- Job: the upper floor of a small robot, with cells above and below it and a display over them.
- Datum: midway between two M3 posts, 51 mm apart across the robot; y runs rearward.
- Third M3 post: y 69.5, on the centreline.
- Four M2 display posts: x ±35, y 8 and 58.
- Cell holders, M2 screws: on top at x 0, y 19.5 and 49.5; underneath at x ±15, y 33.
- A strap, 2.5 × 1 mm, passes between the lower holder (63 mm wide) and this piece at y 28. The holder must still lie flat.
- A ribbon 25.4 mm wide rises at x 18, y 67.5, and two thin leads at x −20. Both have plugs already fitted.
- Ahead, a plug that lifts out begins 12.4 mm in front of the datum.
- Load: 50 N from a leaning hand at y 35.
- Indoors. 1,500 a year.

This is a flat plate with many holes, so it is drilled and routed from 3 mm black PVC sheet in one set-up, underside up. PVC also insulates under the cells.

It measures 98 × 88 mm with its corners cut off. The front edge lies 12 mm ahead of the front posts, just short of the plug. Two notches, 27 and 7 mm wide, are open to the rear, so ribbon and leads are laid in from behind and no plug is threaded.

The strap runs in a groove in the underside, 4 mm wide and 1.2 mm deep, which lets the holder lie flat. That groove is the weak section. Counting the whole width at the 1.8 mm left there, 50 N gives 25 × 28 / (98 × 1.8²/6) = 13 MPa, against about 50 MPa for PVC.

M2 threads cut in PVC would wear out, so the holders' screws get 3 mm holes for metal inserts. Four more 2 mm holes stay free.

CAD program (CadQuery, mm):

```python
"""Deck, with its underside on z = 0. The solid's origin is the plate's middle, 32 mm behind the datum between the front posts.

The places below count y from a point 58 mm ahead of that datum.
"""

import cadquery as cq

SIDES = (-1, 1)
M3_CLEAR, M2_CLEAR = 3.2, 2.2


def both(points):
    return [(side * x, y) for x, y in points for side in SIDES]


def symmetric(half):
    return half + [(-x, y) for x, y in reversed(half)]


DECK_T = 3
DECK_W = 98
DECK_L = 88
DECK_Y = 90
DECK_CUT = (19.5, 16)
DECK_OUTLINE = symmetric([(DECK_W / 2 - DECK_CUT[0], -DECK_L / 2), (DECK_W / 2, DECK_CUT[1] - DECK_L / 2), (DECK_W / 2, DECK_L / 2 - DECK_CUT[1]), (DECK_W / 2 - DECK_CUT[0], DECK_L / 2)])
FRONT_POSTS = both([(25.5, 58)])
REAR_POST = (0, 127.5)
RIBBON_NOTCH, LEAD_NOTCH, NOTCH_Y, NOTCH_R = (18, 27), (-20, 7), 122, 2.5  # middle and width; open to the rear, so that no plug is threaded
INSERT_D = 3
TIE_HOLE, TIE_HOLES = 2, both([(39, 72), (39, 110)])  # for optional ties round both holders, which are not fitted
TIE_Y = 86
TIE_GROOVE = (70, 4, 1.2)
CELL_PITCH = 15
UPPER_Y, LOWER_Y = 92.5, 91
HOLDER_SCREWS = [(0, UPPER_Y + s * CELL_PITCH) for s in SIDES] + both([(CELL_PITCH, LOWER_Y)])
DISPLAY_Y = 91
DISPLAY_HOLES = (70, 50)
DISPLAY_POSTS = both([(DISPLAY_HOLES[0] / 2, DISPLAY_Y + s * DISPLAY_HOLES[1] / 2) for s in SIDES])


def deck_holes():
    kinds = [(M3_CLEAR, FRONT_POSTS + [REAR_POST]), (M2_CLEAR, DISPLAY_POSTS), (TIE_HOLE, TIE_HOLES), (INSERT_D, HOLDER_SCREWS)]
    return [(d, [(x, y - DECK_Y) for x, y in places]) for d, places in kinds]


def notch(x, width):
    return (
        cq.Workplane("XY")
        .box(width, DECK_L, DECK_T, centered=(True, False, False))
        .edges("|Z")
        .fillet(NOTCH_R)
        .translate((x, NOTCH_Y - DECK_Y, 0))
    )


deck = cq.Workplane("XY").polyline(DECK_OUTLINE).close().extrude(DECK_T)
for x, width in (RIBBON_NOTCH, LEAD_NOTCH):
    deck = deck.cut(notch(x, width))

deck = deck.pushPoints([(0, TIE_Y - DECK_Y)]).slot2D(*TIE_GROOVE[:2]).cutBlind(TIE_GROOVE[2])

for d, places in deck_holes():
    deck = deck.pushPoints(places).circle(d / 2).cutThruAll()

result = deck
```
